- The end fitting of a pull strand in a robot's leg: it swivels on a spool so that the strand always points at its sheath.
- 240 a year, for indoor use.
- Spool: 9 mm diameter, between two faces 5.2 mm apart. Datum: the spool's axis, midway between the faces.
- Strand: 1.4 mm nylon, leaving square to the axis in the mid-plane. It ends in a crimped ferrule, 3 mm across and 4 mm long, with a melted head of 1 mm behind it.
- Ferrule and head are already on the strand when it is fitted, before the eye goes on its spool.
- In half of the eyes, the next joint's strand, also 1.4 mm, rides over the outside of the eye in the mid-plane, 8 mm from the axis. That face must stay smooth and at this radius.
- Pull: up to 17 N in use, and 69 N for a moment if the motor stalls. The strand also pushes back lightly, with about 0.5 N, and must not rattle loose.

The ferrule cannot pass a hole made for the strand, so it has to come in from the spool's side. The eye is therefore an open ring with an 80° gap at the back. The strand is drawn in through the gap and out by the nose, until the ferrule seats on a shoulder 9.7 mm from the axis. Once the eye is on its spool, the melted head has 0.2 mm of room and pushes against the spool, so the strand cannot slip back.

The gap is about 6 mm wide at the bore, too narrow for a 9 mm spool to leave by. Each arm presses on the spool with 8.5 N / cos 40° = 11 N. At a mean radius of 6.35 mm that is 70 N mm on a section 3.3 × 5 mm. A straight bar would see about 8 MPa, but in so tight a curve the inner edge sees about 10 MPa, the direct pull included. At stall it is about 41 MPa. Printed ABS yields at 30 to 35 MPa, so the inner edge gives a little there. The whole section yields only at about 13.6 mm³ × 30 MPa = 410 N mm, against 290 N mm at stall, so the arms should hold, but this must be tested with 69 N on a spool.

It is printed flat, so the pull runs along the layers. At 5 mm thick it has 0.2 mm of play.

The part in CadQuery (millimetres):

```python
"""Strand eye. An open ring. The strand is drawn in through the gap and out by the nose: its ferrule pulls on a shoulder, and its head pushes on the spool."""

from math import cos, radians, sin
import cadquery as cq

RUN = 0.4  # on the diameter of a plain bearing
SLIP = 0.2  # on the diameter of a joint that slides together
LEAD = 0.4  # lead-in and edge chamfer
STRAND_D = 1.4
FERRULE_D, FERRULE_L, END_PLAY = 3, 4, 0.2  # crimped on each end of a strand
HEAD_L = 1  # the strand's tip is melted to a head behind its ferrule
TONGUE_T = 5
SPOOL_D, EYE_R, EYE_NOSE, EYE_NOSE_R, EYE_GAP = 9, 8, 12, 3.5, 80
EYE_SHOULDER = SPOOL_D / 2 + END_PLAY + HEAD_L + FERRULE_L


def polar(radius, angle):
    return radius * cos(radians(angle)), radius * sin(radians(angle))


nose = (
    cq.Workplane("XY")
    .center(EYE_NOSE - EYE_NOSE_R, 0)
    .circle(EYE_NOSE_R)
    .extrude(TONGUE_T / 2, both=True)
)
gap = (
    cq.Workplane("XY")
    .polyline([(0, 0), polar(2 * EYE_R, 180 - EYE_GAP / 2), polar(2 * EYE_R, 180 + EYE_GAP / 2)])
    .close()
    .extrude(TONGUE_T, both=True)
)

eye = (
    cq.Workplane("XY")
    .circle(EYE_R)
    .extrude(TONGUE_T / 2, both=True)
    .union(nose)
    .edges("|Z")
    .filter(lambda e: abs(e.Center().y) > 1)
    .fillet(3)
)
eye = (
    eye.faces(">Z")
    .workplane(origin=(0, 0, 0))
    .hole(SPOOL_D + RUN)
    .edges("%CIRCLE")
    .filter(lambda e: abs(e.radius() - (SPOOL_D + RUN) / 2) < 0.01)
    .chamfer(LEAD)
)
eye = (
    eye.cut(gap)
    .cut(cq.Workplane("YZ").circle((STRAND_D + SLIP) / 2).extrude(EYE_NOSE + 1))
    .cut(cq.Workplane("YZ").circle((FERRULE_D + SLIP) / 2).extrude(EYE_SHOULDER))
)

result = eye
```
